- Links two joints of a walking robot's right hip: the vertical yaw joint above and the fore-and-aft roll joint below.
- Datum: on the yaw axis at the roll axis's height; x to the robot's left, y rearward, z up, mm.
- Above: a flat disc face at z = 22.5 with four 1.6 pilots at (±4.95, ±4.95), and two pips, 2.2 diameter and 1.6 high, at y = ±6.25.
- The roll axis is at x = −14, z = 0. Its two 20 mm horns have outer faces at y = −20.5 and 31.5, each with four 1.6 pilots at 7 from the axis, above, below and to each side.
- All three have a 7 mm screw head at the centre, to be reached after assembly.
- The roll servo swings between the horns, up to z = 16.5.
- Loads: 12 N of body weight; 0.98 N m at stall through the front horn only.
- 1,500 a year.

The yoke has to reach over a swinging servo and grip it at both ends, 52 mm apart. A bent strap does this with little mass: 5052-H32, 1.21 mm, laser-cut, with four 45° bends.

The top and flanks are 23 mm wide. Stall torque comes in through the front cheek alone and bends that cheek in its own plane: 980/(1.21 × 23²/6) = 9 MPa. Above the cheek it turns to twist. The 45° flank takes 980 × cos 45° = 693 N mm of it, about 3 × 693/(23 × 1.21²) = 62 MPa of shear; the top takes up to the full 980 N mm, 87 MPa, until the disc and its screws carry it. That equals 87 × √3 = 151 MPa of tension, against a least yield of 160 MPa for 5052-H32: the yoke holds at stall, but with little in hand. The cheeks extend sideways to the roll axis, 14 mm off the yaw axis, and are rounded at their outer corners.

Four screws share the stall torque at 7 mm radius, 35 N each, so the cheek holes are close, 2.2 mm. On top, two slots fit the pips within 0.06 mm across, with 0.5 mm of length for spacing errors; the pips then take yaw torque instead of screw friction. Three 7.6 mm holes admit a screwdriver to the centre screws.

The part in CadQuery (millimetres):

```python
"""Right hip yoke."""

import math
import cadquery as cq

T = 1.21  # the stock gauge nearest to 1.2
BEND_R = 1.25
BEND = BEND_R + T  # from a flange's outer face to the start of its bend
CLEAR_2 = 2.4
CLOSE_2 = 2.2  # where four screws hold a sheet on a horn
MID = 23.0  # the yaw axis, on the roll servo's z, which runs forward from the bottom of its case
ARM_T = 5.5
DRIVEN_Z, FREE_Z = 38.0, -3.0  # on the same z, each ARM_T inward of a horn's outer face
OUTER_Z = DRIVEN_Z + ARM_T
RECESS_D = 7.6
PCD = 14.0
DIAGONAL = PCD / 2 * math.cos(math.radians(45))
PILOTS = [(DIAGONAL, DIAGONAL), (-DIAGONAL, -DIAGONAL)]
WELLS = [(DIAGONAL, -DIAGONAL), (-DIAGONAL, DIAGONAL)]
HORN_HOLES = [(PCD / 2, 0), (0, PCD / 2), (-PCD / 2, 0), (0, -PCD / 2)]
PIP_D = 2.2
PIP_APART = 12.5
PIP_PLAY = 0.06
PIPS = [(0, PIP_APART / 2), (0, -PIP_APART / 2)]
HIP_OUT = 14.0
YOKE_TOP, YOKE_KNEE, YOKE_X = 22.5, 13.0, (-13.0, 10.0)
SEAM = 11.0  # where the bent strip meets the flanges, on the flat below the bends

CENTRE = [(0, 0)]
YOKE_FRONT, YOKE_REAR = MID - OUTER_Z, MID - FREE_Z + ARM_T  # inner faces


def hood(inset, radius):
    """The solid under the strip's outer faces, or under its inner ones with an inset of T."""
    inboard, outboard = YOKE_X
    front, rear = YOKE_FRONT - T + inset, YOKE_REAR + T - inset
    knee, top = YOKE_KNEE - inset * math.tan(math.pi / 8), YOKE_TOP - inset
    run = top - knee
    return (
        cq.Workplane("YZ", origin=(inboard, 0, 0))
        .polyline([(front, SEAM), (front, knee), (front + run, top), (rear - run, top), (rear, knee), (rear, SEAM)])
        .close()
        .extrude(outboard - inboard)
        .edges("|X")
        .edges("not <Z")
        .fillet(radius)
    )


def flange(y):
    """A flange that takes a horn, from y toward -y."""
    inboard, outboard = YOKE_X
    corners = [(outboard, 10, 0.6), (HIP_OUT + 10, 10, 8), (HIP_OUT + 10, -10.5, 8), (2, -10.5, 3), (inboard, 2, 3)]
    body = (
        cq.Workplane("XZ", origin=(0, y, 0))
        .polyline([(inboard, SEAM), (outboard, SEAM)] + [(x, z) for x, z, _ in corners])
        .close()
        .extrude(T)
    )
    for x, z, radius in corners:
        body = body.edges(cq.selectors.NearestToPointSelector((x, y - T / 2, z))).fillet(radius)
    return body


def make_left_hip_yoke():
    """Hangs on the yaw disc and takes both horns of the hip roll servo. The origin is on the yaw axis, level with the roll axis."""
    yoke = hood(0, BEND).cut(hood(T, BEND_R))
    yoke = yoke.union(flange(YOKE_FRONT)).union(flange(YOKE_REAR + T))

    horn_holes = (
        cq.Workplane("XZ", origin=(HIP_OUT, 0, 0))
        .pushPoints(HORN_HOLES)
        .circle(CLOSE_2 / 2)
        .extrude(50, both=True)
        .pushPoints(CENTRE)
        .circle(RECESS_D / 2)
        .extrude(50, both=True)
    )
    disc_holes = (
        cq.Workplane("XY")
        .pushPoints(PILOTS + WELLS)
        .circle(CLEAR_2 / 2)
        .extrude(30)
        .pushPoints(PIPS)
        # takes a pip closely across, and leaves room along the line between the two
        .slot2D(0.5 + PIP_D + PIP_PLAY, PIP_D + PIP_PLAY, 90)
        .extrude(30)
        .pushPoints(CENTRE)
        .circle(RECESS_D / 2)
        .extrude(30)
    )
    return yoke.cut(horn_holes).cut(disc_holes)


result = make_left_hip_yoke().mirror("YZ")
```
